A small shaft drives the worm in each digit of a prosthetic hand, 2,500 a year, in grease. From the worm's middle, two bronze bushes of 3.03 mm bore lie at 3.2 to 5.7 mm on either side, the worm's hub with its 3 mm bore fills the 6.4 mm between them, and a mitre gear with a 2 mm bore and a flat 0.77 mm from the axis sits at 8.3 to 11.5 mm on the upper side; since the bushes and worm are already in place, the shaft has to enter from below. It passes up to 0.12 N m, and a strap on the finger loads the worm with 528 N along the axis, 3.5 mm off centre, and 192 N sideways, of which the bush flanges take the thrust.

The shaft must slide through the lower bush and still grip the worm. So its diameters differ by hundredths: journals of 2.995 mm, and a seat of 3.015 mm over the worm's middle 5.6 mm. The seat passes the 3.03 mm bush and is then a press fit in the worm's 3 mm bore. The journals keep 0.035 mm of play in the bushes.

The strap's load makes 208 + 96 = 304 N at one bush. At the edge of the worm's hub that bends the 3 mm section to about 145 MPa, which 42CrMo4 bears without hardening.

It is turned, then ground, because the fits need it. The upper end steps down to 1.97 mm with a milled flat for the mitre gear, and the step at 8.3 mm is where the gear's back sits. The lower end finishes 5.7 mm below the middle, flush with the bush, so a flat ram can press it home.

The model, in CadQuery:

```python
"""Worm shaft. Only the seat between its journals grips. A flat ram presses it until it is flush with the lower bush."""

import cadquery as cq

TUBE_Z = 14
SHAFT_D = 2
SHAFT_FLAT = 0.75
WORM_L = 5.6
RUN = 0.03
LEAD_IN = 0.2
MITRE_TOE = 2.5
MITRE_BACK = 5.7
WORM_BORE = 3
WORM_PRESS = 0.015
JOURNAL_D = 2.995
LIMB_OUT = 5.7

journal = (
    cq.Workplane("XY", origin=(0, 0, -LIMB_OUT))
    .circle(JOURNAL_D / 2)
    .extrude(LIMB_OUT + TUBE_Z - MITRE_BACK)
    .faces("|Z")
    .edges()
    .chamfer(LEAD_IN)
)
spindle = cq.Workplane("XY").circle((SHAFT_D - RUN) / 2).extrude(TUBE_Z - MITRE_TOE)
seat = cq.Workplane("XY").circle((WORM_BORE + WORM_PRESS) / 2).extrude(WORM_L / 2, both=True)
flat = cq.Workplane("XY", origin=(SHAFT_FLAT, 0, TUBE_Z - MITRE_BACK)).box(
    SHAFT_D - SHAFT_FLAT, 2 * SHAFT_D, MITRE_BACK, centered=(False, True, False)
)

result = journal.union(spindle).union(seat).cut(flat)
```
